Under the suction duct of a slurry pump is a round opening through which a hand clears out stones. It needs a door.

The opening is 116 mm across, in a flat 6 mm steel floor, and the door goes on from below. Round the same centre, the floor has six M6 threads on a 140 mm circle. It is flat and free to a radius of 115 mm. A rubber sheet 1.5 mm thick lies between, and must be squeezed evenly.

In the worst case the screen is clogged at 15 m, and the water outside presses the door against the floor with 2.5 bar. Grit passes along the inside, and the outside may scrape over the ground. Crews open it with one key, wearing gloves. 40 robots a year have one each.

Since the water presses the door onto its seat, the screws only squeeze the rubber. A plain disc is enough, and can be cut by laser from S235 sheet.

- **Diameter:** 160 mm. That gives the rubber a ring 22 mm wide round the opening, with the screws near its middle, and leaves over 6 mm of steel outside each hole.
- **Thickness:** 5 mm. As a disc supported at the opening's edge, it sees about 1.24 × 0.25 × 58² / 5² = 42 MPa at 2.5 bar. It is also stiff enough to squeeze the rubber between screws 70 mm apart.
- **Holes:** six of 6.6 mm, evenly spaced, so it fits in any of six positions.

It has no hinge or handle to catch on the ground. Tumbling takes the sharp edges off before painting.

The model, in CadQuery:

```python
"""Hatch."""

import cadquery as cq
from math import cos, radians, sin

CLEAR = {4: 4.5, 5: 5.5, 6: 6.6, 8: 9, 10: 11, 12: 13.5, 16: 17.5}


def polar(r, angle, centre=(0, 0)):
    return (centre[0] + r * cos(radians(angle)), centre[1] + r * sin(radians(angle)))


def ring(diameter, count, start=0, centre=(0, 0)):
    return [polar(diameter / 2, start + 360 * k / count, centre) for k in range(count)]


HATCH_D = 160
HATCH_T = 5
HATCH_BOLTS = ring(140, 6, 30)
t = HATCH_T

result = (
    cq.Workplane("XY")
    .circle(HATCH_D / 2)
    .pushPoints(HATCH_BOLTS)
    .circle(CLEAR[6] / 2)
    .extrude(t)
)
```
